The robot's wrist swings between two cheeks. A reducer drives and locates it on one side. On the other it needs a hollow pivot, through which the cables enter the wrist.

Datum is the seat on the outside of the free cheek; inward is toward the wrist. The cheek has a 54 mm H7 hole, a 75 mm recess round the seat, and four M4 threads on a 65 mm circle. A sealed 50 × 65 × 7 mm ball bearing is pressed into the wrist and lies 10 to 17 mm inward. Its inner ring must stay free to slide endways, since the reducer already fixes the wrist.

Allow 500 N radially, hard acceleration included, and ±120° of swing. The cables need 38 mm clear inside an insulating lining 2 mm thick. The outside of the cheek is covered. We need 800 a year.

Room for cables sets this part, not strength. A 50 mm journal with a 44 mm bore has a 3 mm wall, and 500 N acting 4.5 mm from its root bends it by only 500 × 4.5 / 4,900 = 0.5 MPa. A 2 mm lining still leaves 40 mm for the cables.

The journal is 49.98 mm, a sliding fit in the bearing, and ends at 17 mm. Its shoulder stands at 9 mm, 1 mm short of the bearing, so the wrist can settle where the reducer puts it. A sliding ring would wear aluminium, so I use C45 steel.

Behind the shoulder, a 53.98 mm pilot fits the cheek. A flange 74 mm across and 4 mm thick takes four M4 screws in 4.5 mm holes. Journal, pilot and bore are turned in one chucking, because any offset between journal and pilot would pull the wrist out of line with its reducer. Blackening slows rust.

The model, in CadQuery:

```python
"""J5 stub, the wrist's hollow pivot. z = 0 is the seat on the cheek and +z points outward, so what lies inward has negative z."""

import cadquery as cq

LEAD = 0.5  # lead-in chamfers
PLAY = 0.02  # off a spigot that goes into an H7 bore
CLEARANCE = {3: 3.4, 4: 4.5, 5: 5.5, 6: 6.6, 8: 9, 10: 11, 12: 14}
STUB_SEAT, STUB_PILOT, STUB_FLANGE, STUB_BORE = 69, 54, 74, 44
WRIST_BOSS = 60
BEARING = (50, 65, 7)
STUB_M, STUB_PCD, STUB_GRIP = 4, 65, 4


def stub_profile():  # the bearing floats on its journal
    r, pilot, t = (BEARING[0] - PLAY) / 2, (STUB_PILOT - PLAY) / 2, STUB_GRIP
    flange, bore = STUB_FLANGE / 2, STUB_BORE / 2
    shoulder = WRIST_BOSS - STUB_SEAT
    end = shoulder - BEARING[2] - 1
    return [
        (r - LEAD, end), (r, end + LEAD), (r, shoulder),
        (pilot - LEAD, shoulder), (pilot, shoulder + LEAD), (pilot, 0),
        (flange, 0), (flange, t - LEAD), (flange - LEAD, t),
        (bore + LEAD, t), (bore, t - LEAD), (bore, end + LEAD), (bore + LEAD, end),
    ]


stub = (
    cq.Workplane("XZ")
    .polyline(stub_profile())
    .close()
    .revolve(360, (0, 0, 0), (0, 1, 0))
)
screw_holes = (
    cq.Workplane("XY")
    .polarArray(STUB_PCD / 2, 45, 360, 4)
    .circle(CLEARANCE[STUB_M] / 2)
    .extrude(STUB_GRIP)
)

result = stub.cut(screw_holes)
```
